The footrest of a powered wheelchair hangs from a box-section upright, 55 mm wide, that has to come off and go back at another height. This plate joins it to the seat frame. Measure down from the upright's top edge. Its flat rear face lies against the plate; two M6 screws come through it from the front, 36 mm apart and 18 mm down. Behind, a steel beam 50 mm wide and 20 mm high arrives 10 degrees off square, its centre 28.7 mm down. A 300 N load on the toe of the footplate brings 93 N m, which pulls the upright's top forward and presses its lower part back. Twenty a year, painted with the frame.

The moment is carried as a pair: the screws pull at the top, and the upright presses on the plate's lower edge. The further apart they are, the less the screws see. The plate reaches 80 mm down, so the lever is 62 mm and the pull is 1.5 kN, shared by two M6 screws.

That leaves 41 mm of plate hanging below the beam, bent by 1.5 kN. At 60 × 10 mm the stress is about 61 MPa; at 5 mm it would be four times that. The 10 mm also gives the M6 threads full depth, so no nuts are needed behind.

It is S355, like the beam it is welded to, laser-cut with 3 mm corners, then drilled and tapped. At 60 mm wide it backs the whole upright.

One weak spot: the threads leave the rear face right at the beam's top edge. The weld must be kept out of them.

The part in OpenSCAD (millimetres):

```openscad
// Head plate.

$fn = 96;

UPRIGHT_HOLES = [-18, -36, -54];
UPRIGHT_HOLE_Y = 18;
HEAD_PLATE_T = 10;
HEAD_PLATE_WIDTH = 60;
HEAD_PLATE_H = 82;
CORNER_R = 3;
TAP = 6;  // M6, through
eps = 0.01;

module rectangle_rounded(width, height, r) {
    offset(r = r)
        square([width - 2 * r, height - 2 * r], center = true);
}

difference() {
    linear_extrude(HEAD_PLATE_T)
        translate([0, 2 - HEAD_PLATE_H / 2])
            rectangle_rounded(HEAD_PLATE_WIDTH, HEAD_PLATE_H, CORNER_R);

    for (side = [-1, 1])
        translate([side * UPRIGHT_HOLE_Y, UPRIGHT_HOLES[0], -eps])
            cylinder(d = TAP, h = HEAD_PLATE_T + 2 * eps);
}
```
